This plate closes the underside of a quadcopter's body and clamps the four arm roots against the deck above. Datum: its top face, at the aircraft's centre, x sideways and y rearward.

The arms are 7 mm thick, lie on the top face and run outward at 34.4° to x. Each is held by two M3 screws. Those at (±12, ±36) come up from below. Those at (±18.6, ±27) come down from the deck, end 4 mm below the datum, and must find a thread there. Four more screws have 5.7 mm heads under the deck at (±15.25, ±15.25), and these must pass through and be driven from below. The deck also has four 4 mm holes on a 20 mm square, the standard one for small boards; repeat them here.

The floor is 8 mm below the datum; keep everything 3 mm clear of it. In the worst case each motor lifts with 45 N, 182 mm out from the screws. Outdoor use. 1,000 a year.

Each root brings 45 N × 182 mm = 8.2 N m, and pries the plate away from the deck. I keep the middle solid, with no lightening windows, and make it 3 mm thick.

It is phenolic laminate, routed in one set-up. A single 3 mm cutter makes everything, since the smallest hole is 3.2 and the inside corners are at least 2 in radius. The outline, about 84 x 49 mm, is widest at the roots and 34 at the waist.

The 4.2 mm holes at (±18.6, ±27) take knurled press nuts from below. With their 1.5 mm flanges the thread reaches 4.5 mm down, so the screws end 0.5 inside. Holes of 6.2 pass the deck's screw heads. Four 4 mm holes lie on a 20 mm square.

The weakness is strength. I estimate 87 MPa at full lift, and this sheet bears about 50. It must not fly in this sheet; carbon-epoxy in the same outline would bear the load.

The part in OpenSCAD (millimetres):

```openscad
// Belly plate. z = 0 is its underside; the datum, its top face, is at z = 3.

$fn = 96;

BELLY_T = 3;
M3_CLEAR = 3.2;
PRESS_NUT_HOLE = 4.2;
MID_POST = [12, 36];
CLAMP = [18.6, 27];
// the standard 30.5 and 20 mm board squares
STACK = 30.5;
SMALL_STACK = 20;
SMALL_STACK_HOLE = 4;
STACK_ACCESS = 6.2;
// corners: [x, y, radius]
WAIST = [[17, 9, 2], [20, 12.2, 2], [20, 18.1, 3], [24.7, 29.2, 3]];
BELLY_END = [[19.3, 40.8, 2], [15.5, 40.8, 2], [12, 42.2, 4], [7.5, 39.8, 3]];
eps = 0.01;

function reversed(list) = [for (k = [len(list) - 1 : -1 : 0]) list[k]];

function both_sides(half) = concat(half, [for (c = reversed(half)) [-c[0], c[1], c[2]]]);

function other_end(corners) = [for (c = reversed(corners)) [c[0], -c[1], c[2]]];

function unit(v) = v / norm(v);

// Points of the arc that rounds corner b, on the way from a to c.
function bend(a, b, c) =
    let (
        corner = [b[0], b[1]],
        back = unit([a[0], a[1]] - corner),
        ahead = unit([c[0], c[1]] - corner),
        radius = b[2],
        half = acos(back * ahead) / 2,
        centre = corner + unit(back + ahead) * radius / sin(half),
        start = corner + back * radius / tan(half) - centre,
        from = atan2(start[1], start[0]),
        turn = (180 - 2 * half) * sign(cross(-back, ahead)),
        steps = ceil($fn * abs(turn) / 360)
    )
    [for (i = [0 : steps]) centre + radius * [cos(from + turn * i / steps), sin(from + turn * i / steps)]];

// A polygon with a radius at each corner.
module outline(corners) {
    n = len(corners);
    polygon([
        for (k = [0 : n - 1])
            for (p = bend(corners[(k + n - 1) % n], corners[k], corners[(k + 1) % n])) p
    ]);
}

module four_holes(x, y, diameter) {
    for (sx = [-1, 1], sy = [-1, 1])
        translate([sx * x, sy * y, -eps])
            cylinder(d = diameter, h = BELLY_T + 2 * eps);
}

difference() {
    linear_extrude(BELLY_T)
        outline(both_sides(concat(other_end(concat(WAIST, BELLY_END)), WAIST, BELLY_END)));

    four_holes(MID_POST[0], MID_POST[1], M3_CLEAR);
    four_holes(CLAMP[0], CLAMP[1], PRESS_NUT_HOLE);
    four_holes(STACK / 2, STACK / 2, STACK_ACCESS);
    four_holes(SMALL_STACK / 2, SMALL_STACK / 2, SMALL_STACK_HOLE);
}
```
